- Middle body of a compressed-air service unit; holds the pressure regulator's valve and diaphragm. 20,000 a year.
- Datum: centre of the pipe axis; x with the flow, y rearward, z up.
- Coupling faces at x = ±26. Clamp bars with 1-in-5 grooves grip at y = ±19.8 to ±22, 24 mm long; M3 screws pass at z = ±17.5.
- Zinc port inserts: plate 31 × 26 high × 3.5 mm, seal bore Ø17.8, depth 12.5, two Ø2 cross pins each.
- Top: bonnet M39 × 1.5 from z = 16.6; diaphragm at z = 15, its 1.5 mm hub moving 2.7 down.
- Bottom: plug M30 × 1.5 from z = −29, sealed at Ø32.4; rubber-faced poppet closes upward at z = −11, Ø11; stem Ø4.
- Brass G1/4 gauge bushes, Ø15.8 × 12.5, ending at y = ±28.
- Snap-on covers: hooks at y = ±17, z = ±25.4; lid at z = 31.5.
- 16 bar, proof 24; each coupling parts with 760 N. 0 to 45 °C.

One body must join two neighbours, hold 16 bar and carry a valve seat. I mould it in glass-filled polyamide, with the two large threads on sleeves that turn round the fixed passage cores.

Each clamp bar takes 380 N. The wedge rails are 22 mm long and 1.9 mm thick at the root: 380 × 1.4 / (22 × 1.9²/6) = 40 MPa, or 60 MPa at proof. Stays 2.5 mm thick lead this pull across the body. The gauge bosses interrupt them, so the roots there are rounded R1.2.

The wall round the plug's seal is 2.6 mm: 1.6 × 16.2 / 2.6 = 10 MPa.

The valve seat is a raised ring only 0.4 mm wide, which a small closing force presses into the rubber. The diaphragm chamber's floor, at z = 10.8, stops the hub after 2.7 mm. A Ø1.6 hole brings outlet air into this chamber, and two passages lead on to the gauge ports, so the gauge reads the regulated pressure.

Polyamide fills a groove round each brass bush and holds it against pull.

The part in CadQuery (millimetres):

```python
"""Regulator housing."""

import math
import cadquery as cq

PITCH = 52
FACE_X, HALF_H = PITCH / 2, 31.5
DRAFT = 0.7
LEAN = math.tan(math.radians(DRAFT))
SIDE_X, SIDE_Y = 20.5, 24  # side plates: their inner face, and half depth
POCKET_Z, POCKET_L, POCKET_H, POCKET_DEEP = 26, 43, 7, 2.7
HOOK_Z, HOOK_Y, HOOK_W = 25.4, 17, 3.4  # where the face covers catch
RIB_X, RIB_Z = 19.8, 24.6  # where the lids catch
TIE_Z, TIE_GROOVE, TIE_DEEP = 17.5, 6.6, 4.2  # joiner screws
RAIL_ROOT, RAIL_TIP, RAIL_H, RAIL_T, WEDGE = 19.8, 22, 22, 1.9, 0.2
STAY_Z = 5
STAY_T = 2.5
FORK_L = 24
RAIL_ROUND = 0.4
PORT_DEEP = 12.5
INSERT_W, INSERT_H = 31, 26
INSERT_T = 3.5
INSERT_NECK = 18.6
INSERT_BORE = 17.8
INSERT_BOSS = 23.6
PIN_DEEP = 6.6
PIN_Z = 9
PIN_D = 2
LEAD_IN = 0.7
WALL_ROUND = 1.2
BORE = 10  # main passage
RING_R, RING_W = 10, 4.4  # curved passages round the centre tube
LID_HOOK_Y = 10.2
BAR_W = 6.4
BONNET_THREAD, BONNET_Z, CUP_TOP, DIAPHRAGM_Z, CHAMBER_Z = 39, 16.6, 23, 15, 10.8
BEAD_Z = DIAPHRAGM_Z - 1.1
SEAT_Z = -11
BALANCE_D = 11
PLUG_THREAD = 30
PLUG_Z = -29
VALVE_R = 15
GAUGE_PORT_Y = 28
GAUGE_FLOOR = 14.6
GAUGE_BOSS = 20.6
BUSH_D, BUSH_L, BUSH_GROOVE, STAY_FLOOR = 15.8, PORT_DEEP, -6, 12


def revolved(*outline):
    """A body of revolution about z from corners (r, z)."""
    return cq.Workplane("XZ").polyline(outline).close().revolve(360, (0, 0, 0), (0, 1, 0))


def block(xs, ys, zs):
    size = [max(s) - min(s) for s in (xs, ys, zs)]
    return cq.Workplane("XY").box(*size, centered=False).translate((min(xs), min(ys), min(zs)))


def paired(body):
    """The body and its copy half a turn round z."""
    return body.union(body.rotate((0, 0, 0), (0, 0, 1), 180))


def gland(r, mouth, way, cord):
    """Corners of an O-ring's bore from its mouth inward: the lead-in, then the ring's room."""
    return [(r + 0.35 * cord, mouth), (r, mouth + way * LEAD_IN), (r, mouth + way * gland_depth(cord))]


def gland_depth(cord):
    return LEAD_IN + 1.35 * cord


def kidney(start, end, z0, z1):
    """A curved, drafted passage round the centre tube, between two angles."""
    def at(r, angle):
        return r * math.cos(math.radians(angle)), r * math.sin(math.radians(angle))

    inner, outer, middle = RING_R - RING_W / 2, RING_R + RING_W / 2, (start + end) / 2
    tip_r = math.hypot(RING_R, RING_W / 2)
    tip_angle = math.degrees(math.atan2(RING_W / 2, RING_R))
    return (
        cq.Workplane("XY", origin=(0, 0, z0))
        .moveTo(*at(outer, start))
        .threePointArc(at(outer, middle), at(outer, end))
        .threePointArc(at(tip_r, end + tip_angle), at(inner, end))
        .threePointArc(at(inner, middle), at(inner, start))
        .threePointArc(at(tip_r, start - tip_angle), at(outer, start))
        .close()
        .extrude(z1 - z0, taper=DRAFT)
    )


def pin_holes():
    """Where the spring pins cross the necks of the inserts."""
    return (
        cq.Workplane("XZ", origin=(0, SIDE_Y, 0))
        .rarray(2 * (FACE_X - PIN_DEEP), 2 * PIN_Z, 2, 2)
        .circle(PIN_D / 2)
        .extrude(2 * SIDE_Y)
    )


def insert_plate(play=0):
    outline = cq.Sketch().rect(INSERT_W + 2 * play, INSERT_H + 2 * play).vertices().fillet(0.8)
    return cq.Workplane("YZ", origin=(FACE_X, 0, 0)).placeSketch(outline).extrude(-INSERT_T, taper=2)


def insert_room():
    """Pocket for the plate, which takes the fitting's torque, and the bore with a lead-in for the O-ring"""
    neck, bore, floor = INSERT_NECK / 2 + 0.05, INSERT_BORE / 2, -PORT_DEEP - 0.1
    room = revolved((0, 0), (neck + 0.14, 0), (neck, -8.8), (bore, -10), (bore, floor), (0, floor))
    return insert_plate(0.1).union(room.rotate((0, 0, 0), (0, 1, 0), 90).translate((FACE_X, 0, 0)))


def rail_recess():
    """The room round a wedge rail that the joiner's fork enters."""
    return block((FACE_X - BAR_W / 2 - 0.2, FACE_X), (RAIL_ROOT, SIDE_Y), (-FORK_L / 2 - 0.5, FORK_L / 2 + 0.5))


def hook_windows():
    return (
        cq.Workplane("YZ", origin=(FACE_X - 4, 0, 0))
        .rarray(2 * HOOK_Y - 4, 2 * HOOK_Z, 2, 2)
        .box(4, HOOK_W + 0.4, 2 * (FACE_X - 4 - SIDE_X))
    )


def side_plate():
    """The coupling face at +x."""
    inner = SIDE_X + SIDE_Y * LEAN
    tip = RAIL_T - WEDGE * (RAIL_TIP - RAIL_ROOT)
    plate = (
        cq.Workplane("XY", origin=(0, 0, -HALF_H))
        .polyline([(SIDE_X, 0), (inner, -SIDE_Y), (FACE_X, -SIDE_Y), (FACE_X, SIDE_Y), (inner, SIDE_Y)])
        .close()
        .extrude(2 * HALF_H)
    )
    pockets = (
        cq.Workplane("YZ", origin=(FACE_X, 0, 0))
        .pushPoints([(0, POCKET_Z), (0, -POCKET_Z)])
        .rect(POCKET_L, POCKET_H)
        .extrude(-POCKET_DEEP, taper=3)
    )
    grooves = (
        cq.Workplane("XZ", origin=(0, SIDE_Y, 0))
        .pushPoints([(FACE_X, TIE_Z), (FACE_X, -TIE_Z)])
        .slot2D(2 * TIE_DEEP, TIE_GROOVE)
        .extrude(2 * SIDE_Y)
    )
    rail = (
        cq.Workplane("XY", origin=(0, 0, -RAIL_H / 2))
        .polyline([(FACE_X, RAIL_ROOT - 0.5), (FACE_X, RAIL_TIP), (FACE_X - tip, RAIL_TIP), (FACE_X - RAIL_T, RAIL_ROOT),
                   (FACE_X - 3, RAIL_ROOT), (FACE_X - 3, RAIL_ROOT - 0.5)])
        .close()
        .extrude(RAIL_H)
        .edges("|Z")
        .filter(lambda e: FACE_X - 2 < e.Center().x < FACE_X - 1)
        .fillet(RAIL_ROUND)
    )
    rib = (
        cq.Workplane("XZ")
        .moveTo(RIB_X - 0.1, RIB_Z - 0.1)
        .rect(inner + 1.1 - RIB_X, 1.8, centered=False)
        .extrude(LID_HOOK_Y + 2, taper=DRAFT)
    )
    return (
        plate.cut(pockets)
        .cut(grooves)
        .cut(hook_windows())
        .cut(rail_recess().mirror("XZ", union=True))
        .union(rail.mirror("XZ", union=True))
        .union(rib.mirror("XZ", union=True))
    )


def port_bores(inlet_to, outlet_to):
    """The main passage from each insert to these x."""
    mouth = FACE_X - PORT_DEEP
    return [
        cq.Workplane("YZ", origin=(start, 0, 0)).circle(BORE / 2).extrude(end - start, taper=DRAFT)
        for start, end in ((-mouth, inlet_to), (mouth, outlet_to))
    ]


def housing(body, rooms):
    """Two side plates on a body, less its rooms and those of the inserts."""
    # stays lead the joiners' pull straight from rail to rail
    stays = [
        cq.Workplane("XZ").center(0, z).rect(2 * SIDE_X + 2, STAY_T).extrude(RAIL_TIP, taper=0.5)
        for z in (STAY_Z, -STAY_Z)
    ]
    part = body.union(paired(side_plate()))
    for stay in stays:
        part = part.union(paired(stay))
    for room in rooms + [paired(insert_room()), pin_holes()]:
        part = part.cut(room)
    return part


def valve_core():
    """Plug thread, inlet chamber, seat and stem guide of the regulator"""
    core = revolved(
        (0, PLUG_Z), *gland(PLUG_THREAD / 2 + 1.2, PLUG_Z, 1, 1.5), (PLUG_THREAD / 2, PLUG_Z + gland_depth(1.5)), (PLUG_THREAD / 2, PLUG_Z + 10), (12.5, PLUG_Z + 10),
        (12.35, SEAT_Z + 1.5), (6.6, SEAT_Z + 1.5), (5.9, SEAT_Z), (BALANCE_D / 2, SEAT_Z), (5.3, SEAT_Z + 0.6), (5.1, 7.5), (3.4, 7.5), (3.35, 5.2), (2.3, 5.2), (2.1, 5.8), (2.1, CHAMBER_Z), (0, CHAMBER_Z),
    )
    return core.union(kidney(142, 218, SEAT_Z + 1.5, 7)).union(kidney(-30, 30, SEAT_Z + 1.5, -7))


def diaphragm_core():
    """Bonnet thread, diaphragm chamber with a groove for the bead, sensing hole and the ways to the gauge ports"""
    core = (
        revolved(
            (0, CHAMBER_Z), (15.1, CHAMBER_Z), (15.3, DIAPHRAGM_Z - 0.3), (16.3, DIAPHRAGM_Z - 0.3), (16.3, BEAD_Z), (18.6, BEAD_Z),
            (18.6, BONNET_Z), (BONNET_THREAD / 2, BONNET_Z), (BONNET_THREAD / 2, CUP_TOP), (0, CUP_TOP),
        )
        .edges("%CIRCLE")
        .filter(lambda e: abs(e.radius() - 15.3) < 0.01)
        .fillet(0.4)
    )
    core = core.union(kidney(-58, 58, CHAMBER_Z, 7))
    for start in (56, 255):
        core = core.union(kidney(start, start + 49, CHAMBER_Z, -6.5))
    return core.union(cq.Workplane("XY", origin=(RING_R, 0, 4)).circle(0.8).extrude(CHAMBER_Z - 4))


REGULATOR_BORES = (-RING_R, 0)


def stay_root(edge):
    """The corners of the pockets between the stays, and those where the stays meet the bosses and the side plates"""
    x, y, z = map(abs, edge.positionAt(0.5).toTuple())
    floor = INSERT_NECK / 2 if x > FACE_X - PORT_DEEP else STAY_FLOOR - 0.1
    return BUSH_D / 2 + 0.1 < x < SIDE_X + 0.5 and floor < y < RAIL_TIP - 1 and z < STAY_Z + STAY_T / 2


def boss_root(edge):
    """Where the bosses and the lower stays leave the valve body"""
    x, y, z = edge.positionAt(0.5).toTuple()
    return abs(math.hypot(x, y) - VALVE_R) < 0.05 and -INSERT_BOSS / 2 < z < -STAY_Z


body = revolved(
    (0, PLUG_Z), (18.8, PLUG_Z), (18.8, PLUG_Z + 3), (17.6, PLUG_Z + 12), (VALVE_R, PLUG_Z + 14), (VALVE_R, 7), (18, 8), (18.4, 11), (22.2, 12.5), (22.2, CUP_TOP - 0.2),
    (BONNET_THREAD / 2, CUP_TOP), (0, CUP_TOP),
)
# bosses round the inserts
insert_boss = cq.Workplane("XY").cylinder(2 * SIDE_X + 2, INSERT_BOSS / 2).rotate((0, 0, 0), (0, 1, 0), 90)
gauge_r = GAUGE_BOSS / 2 + 0.1
gauge_boss = (
    cq.Workplane("YZ")
    .polyline([(0, 0), (0, -gauge_r), (GAUGE_PORT_Y, GAUGE_PORT_Y * LEAN - gauge_r), (GAUGE_PORT_Y, 0)])
    .close()
    .revolve(360, (0, 0, 0), (1, 0, 0))
)
body = (
    body.union(insert_boss)
    .union(cq.Workplane("XY").box(2 * SIDE_X + 1, 2 * STAY_FLOOR, 2 * STAY_Z))  # level floors between the stays
    .union(paired(gauge_boss))
    .union(paired(block((14, SIDE_X + 0.5), (-1.25, 1.25), (PLUG_Z, DIAPHRAGM_Z))))
)

way, floor = RING_R - GAUGE_PORT_Y, GAUGE_FLOOR - GAUGE_PORT_Y
port = revolved(
    (0, way), (1.5, way), (1.6, floor), (5.75, floor), (5.8, -BUSH_L),
    (BUSH_D / 2, -BUSH_L), (BUSH_D / 2, BUSH_GROOVE - 1), (7.4, BUSH_GROOVE - 1), (7.4, BUSH_GROOVE + 1), (BUSH_D / 2, BUSH_GROOVE + 1), (BUSH_D / 2, 0), (0, 0),
).translate((0, 0, GAUGE_PORT_Y))
ports = [port.rotate((0, 0, 0), (1, 0, 0), a) for a in (90, -90)]
part = housing(body, [valve_core(), diaphragm_core(), *port_bores(*REGULATOR_BORES), *ports])

result = part.edges().filter(lambda edge: stay_root(edge) or boss_root(edge)).fillet(WALL_ROUND)
```
